Please design the finger grip for a clamp screw on a mitre saw. The screw is a stock M5 x 25 hexagon bolt, head 8 mm across flats and 3.5 mm high, and the grip must never turn on it. The user tightens it to 1.5 N m by hand.

Measure from the underside of the bolt head, along the bolt's axis. The part that it screws into has its face 5.7 mm below when tight. The saw blade's plane lies 15 mm to one side of the axis. When the angle is changed, another knob passes with its axis 22 mm away: its hub, 14 mm across, starts 12 mm up, and its 30 mm grip starts 23 mm up.

Two go on each saw, so 40,000 a year. Expect sawdust and dry hands.

I mould the grip in PA6-GF30 straight over the bolt head. The hexagon then carries the torque, and there is nothing to assemble.

The blade and the passing hub both limit the radius. A span of 24 mm leaves 3 mm to each. The wings rise to 13.5 mm above the head's underside, well below the other knob's grip. They are 3.6 mm thick with rounded edges.

The 12 mm hub leaves about 1.4 mm of plastic over the hexagon's corners. It covers the head by 2 mm below and 3.5 mm above, and still stands 3.7 mm off the face when tight.

The small span has a price. With the fingers pressing about 10 mm from the axis, 1.5 N m takes 1,500 / 20 = 75 N on each wing, which is a firm grip.

The model, in CadQuery:

```python
"""Wing knob. Z = 0 is the hub's lower end; the underside of the bolt head is at Z = 2."""

import math

import cadquery as cq

WING_SPAN = 24
WING_H = 15.5
WING_T = 3.6
WING_HUB_D = 12
WING_HUB_L = 9
WING_BOLT = (5, 25, 8, 3.5)
WING_COVER = 2


def both_sides(points):
    return [*points, *((-x, y) for x, y in reversed(points))]


def wing_knob_solid():
    r, tip = WING_HUB_D / 2, WING_SPAN / 2
    wings = (
        cq.Workplane("XZ")
        .workplane(offset=-WING_T / 2)
        .polyline(both_sides([(r - 1, 3.5), (tip - 1, 5.5), (tip, WING_H), (r + 1.5, WING_H), (r - 2, WING_HUB_L - 1)]))
        .close()
        .extrude(WING_T)
        .edges("|Y")
        .filter(lambda e: abs(e.Center().x) > r)
        .fillet(2.5)
        .faces("|Y")
        .edges()
        .fillet(0.9)
    )
    hub = (
        cq.Workplane("XZ")
        .polyline([(0, 0), (r - 0.5, 0), (r, 0.5), (r, WING_HUB_L - 1), (r - 0.8, WING_HUB_L - 0.3), (0, WING_HUB_L)])
        .close()
        .revolve(360, (0, 0), (0, 1))
    )
    return wings.union(hub)


def make_hex_bolt(d, length, flats, height):
    return (
        cq.Workplane("XY")
        .polygon(6, flats / math.cos(math.pi / 6))
        .extrude(height)
        .faces("<Z")
        .workplane()
        .circle(d / 2)
        .extrude(length)
        .faces("<Z")
        .edges()
        .chamfer(0.6)
    )


knob = wing_knob_solid().cut(make_hex_bolt(*WING_BOLT).translate((0, 0, WING_COVER)))

result = knob
```
